Design one phase of a delta-connected stator that has twelve teeth and turns a fourteen-pole rotor. It needs 52 turns shared by four teeth, and carries its part of a 17 A line current continuously and 41 A for seconds. The teeth are 3.2 mm wide, with 0.25 mm of insulation all round, and leave room for wire from 12.25 to 18.45 mm from the axis. Heights are from the motor's mounting face: the bare core spans 18.8 to 49.75, and a plastic trough below it has its floor at 10 and a hub 11.2 mm in radius at the core. The phase starts and ends in splices 7 mm long, lying tangentially at radius 17.5 and height 11.5, at 48° and 168° from one of its teeth. Each splice also takes a 1.4 mm lead, centred 0.5 mm farther out than the splice's axis. Two identical phases, turned by 120° and 240°, must fit without touching it. Resin encloses everything afterwards; 9,000 are made a year.

One unbroken length of 0.8 mm enamelled copper wire makes the phase, so it has no joint between its splices. It puts thirteen turns on each tooth: seven in the first layer and six coming back over them, at 0.88 mm pitch.

With fourteen poles, neighbouring teeth see nearly opposite fields, and so do teeth across the core from each other. I therefore wind two neighbours in opposite hands, cross half way round the hub, and wind the opposite pair with the hands again reversed to suit.

The end turns are half-rounds, which are easy on the enamel and stand about 4 mm above the core. Below it the wires keep to levels: links between neighbouring teeth at 13.7 mm and the long crossover at 12.8 mm, so the three phases pass over each other. The two ends drop to 11.94 and 11.06 mm, so that in each splice one phase's start lies over another's end.

The model, in CadQuery:

```python
"""Phase winding."""

import math
import cadquery as cq

TEETH = 12
SHEET_T, VARNISH, SHEETS = 0.35, 0.01, 86  # bonded in a press to a height of 31 +-0.2, with a sheet more or less if need be
SHEET_PITCH = SHEET_T + VARNISH
STACK_Z = 18.8
STACK_TOP = STACK_Z + SHEETS * SHEET_PITCH - VARNISH
TOOTH_W = 3.2
COAT = 0.25
PHASES = 3
WIRE_D, ENAMELLED_D, WIRE_PITCH, WIRE_BEND = 0.8, 0.86, 0.88, 1.2
INNER_TURNS, OUTER_TURNS = 7, 6
FIRST_TURN = 12.7  # from the axis
TURN_SIDE = TOOTH_W / 2 + COAT + ENAMELLED_D / 2  # the inner layer, from the tooth's middle
LAYER_RISE = 0.45  # where the outer layer crosses the inner
LINK_Z, CROSSOVER_Z, SPLICE_Z = 13.7, 12.8, 11.5  # levels under the coils
FIRST_LINK, SECOND_LINK = (14, 17), (11.9, 196)  # radius and angle where a link passes its neighbour's tail
CROSSOVER = [(15, 20), (14.6, 50), (13, 80), (12.4, 110), (12.2, 140)]  # half way round the hub
CROSSOVER_BEND = 10
SPLICE_ANGLE, SPLICE_R = 48, 17.5  # the angle is from tooth 0, which is wound second
SLEEVE_L = 7
SPLICE_IN = 0.6


def turned(x, y, z, angle):
    """The point (x, y, z), turned about the Z axis."""
    c, s = math.cos(math.radians(angle)), math.sin(math.radians(angle))
    return cq.Vector(x * c - y * s, x * s + y * c, z)


def polar(radius, angle, z=0):
    return turned(radius, 0, z, angle)


def bends(route):
    """For each corner of a wire's route of (point, radius): where its bend starts, its middle, where it ends."""
    for (before, _), (corner, radius), (after, _) in zip(route, route[1:], route[2:]):
        come, go = (corner - before).normalized(), (after - corner).normalized()
        half = come.getAngle(go) / 2
        middle = corner + (go - come).normalized() * (radius * (1 / math.cos(half) - 1))
        yield corner - come * (radius * math.tan(half)), middle, corner + go * (radius * math.tan(half))


def centre_line(route):
    edges, last = [], route[0][0]
    for start, middle, end in bends(route):
        if (start - last).Length > 1e-6:
            edges.append(cq.Edge.makeLine(last, start))
        edges.append(cq.Edge.makeThreePointArc(start, middle, end))
        last = end
    return cq.Wire.assembleEdges([*edges, cq.Edge.makeLine(last, route[-1][0])])


def round_wire(route, d):
    start = cq.Plane(origin=route[0][0], normal=route[1][0] - route[0][0])
    return (
        cq.Workplane(start)
        .circle(d / 2)
        .sweep(centre_line(route), transition="transformed", clean=False)
    )


def coil_route(tooth, hand, z_in, z_out):
    """One coil with half-round ends: the inner layer runs out to the shoe, the outer layer back. hand is 1 or -1."""
    turns = [(k, 0) for k in range(INNER_TURNS)] + [(INNER_TURNS - 1 - k, 1) for k in range(OUTER_TURNS)]

    def leg(turn, side, z=0):
        place, layer = turn
        return turned(
            FIRST_TURN + place * WIRE_PITCH,
            side * hand * (TURN_SIDE + layer * WIRE_PITCH),
            z,
            tooth * 360 / TEETH,
        )

    def half_round(a, b, z, way):
        radius = (b - a).Length / 2
        return [(point + cq.Vector(0, 0, z + way * radius), radius) for point in (a, b)]

    route = [(leg(turns[0], 1, z_in), WIRE_BEND)]
    for turn, following in zip(turns, turns[1:] + [None]):
        route += half_round(leg(turn, 1), leg(turn, -1), STACK_TOP + COAT, 1)
        if following:
            route += half_round(leg(turn, -1), leg(following, 1), STACK_Z - COAT - (turn[1] + following[1]) * LAYER_RISE, -1)
    return route + [(leg(turns[-1], -1, z_out), WIRE_BEND)]


def in_splice(angle, out, along, z=SPLICE_Z):
    """A point by the sleeve at this angle: outward from its axis, and along it."""
    return turned(SPLICE_R + out, along, z, angle)


def phase_route():
    """One phase: two neighbouring teeth in opposite hands, then the two teeth across from them."""
    start_z, end_z = SPLICE_Z + WIRE_PITCH / 2, SPLICE_Z - WIRE_PITCH / 2
    next_splice, across = SPLICE_ANGLE + 360 / PHASES, TEETH // 2
    tip, mouth = SLEEVE_L / 2, SLEEVE_L / 2 + WIRE_BEND
    return [
        (in_splice(SPLICE_ANGLE, -SPLICE_IN, tip, start_z), 0),
        (in_splice(SPLICE_ANGLE, -SPLICE_IN, -mouth, start_z), WIRE_BEND),
        *coil_route(1, -1, start_z, LINK_Z),
        (polar(*FIRST_LINK, LINK_Z), WIRE_BEND),
        *coil_route(0, 1, LINK_Z, CROSSOVER_Z),
        *[(polar(*point, CROSSOVER_Z), CROSSOVER_BEND) for point in CROSSOVER],
        *coil_route(across, -1, CROSSOVER_Z, LINK_Z),
        (polar(*SECOND_LINK, LINK_Z), WIRE_BEND),
        *coil_route(across + 1, 1, LINK_Z, end_z),
        (in_splice(next_splice, -SPLICE_IN, mouth, end_z), WIRE_BEND),
        (in_splice(next_splice, -SPLICE_IN, -tip, end_z), 0),
    ]


def make_phase_winding():
    """Three of these, 120 degrees apart, give the teeth the sequence aACcbBAacCBb."""
    return round_wire(phase_route(), WIRE_D)


result = make_phase_winding()
```
